One fingertip rests on this part and steers a small force-feedback linkage with it. It is all that the user touches, so it should feel smooth and be easy to see against bare aluminium.

- It sits on an upright steel pin, 2.99 mm in diameter, which stands 4.8 mm out of the linkage's top face. Pin and pad turn together, and nothing holds the pin from below.
- The linkage's end is 10 mm wide and swings beneath the pad.
- The finger pushes sideways with about half a newton and may press down with 20 N, also at the rim.
- Its weight adds to what the finger feels.

One a year, for indoor use.

The pad is a disc of 26 mm, wide enough for a fingertip, on a boss of 8 mm. The boss lifts the disc 4 mm above the linkage, so the finger stays clear of the moving end. In all it is 7.5 mm high.

White acrylic is light, smooth and easy to see. A single piece is turned from bar, and the upper edge is chamfered by 0.5 mm.

The bore is 3.1 mm wide, which leaves 0.055 mm of epoxy round the pin. It is blind and 4.8 mm deep, as far as the pin stands out, so the boss rests on the linkage and a press in the middle goes straight into that and not into the glue. Above it 2.7 mm remain.

With 20 N at the rim, the 3.5 mm disc bends over 9 mm. Taken on a strip as wide as the boss, that is 6 x 20 x 9 / (8 x 3.5²) = 11 MPa, low for acrylic.

The part in FreeCAD (millimetres):

```python
"""Finger pad."""

import FreeCAD as App
import Part
from FreeCAD import Vector

END_CHAMFER = 0.5
PAD_D, PAD_T, PAD_BOSS_D, PAD_H, PAD_BORE, PAD_BORE_DEPTH = 26, 3.5, 8, 7.5, 3.1, 4.8  # the pin stands on the hole's flat floor


def round_edges(part, radius, z):
    return [e for e in part.Edges if isinstance(e.Curve, Part.Circle) and abs(e.Curve.Radius - radius) < 0.01 and abs(e.Curve.Center.z - z) < 0.01]


pad = Part.makeCylinder(PAD_D / 2, PAD_T, Vector(0, 0, PAD_H - PAD_T))
pad = pad.makeChamfer(END_CHAMFER, round_edges(pad, PAD_D / 2, PAD_H))
pad = pad.fuse(Part.makeCylinder(PAD_BOSS_D / 2, PAD_H - PAD_T)).removeSplitter()
pad = pad.cut(Part.makeCylinder(PAD_BORE / 2, PAD_BORE_DEPTH))

result = pad
Part.show(result)
```
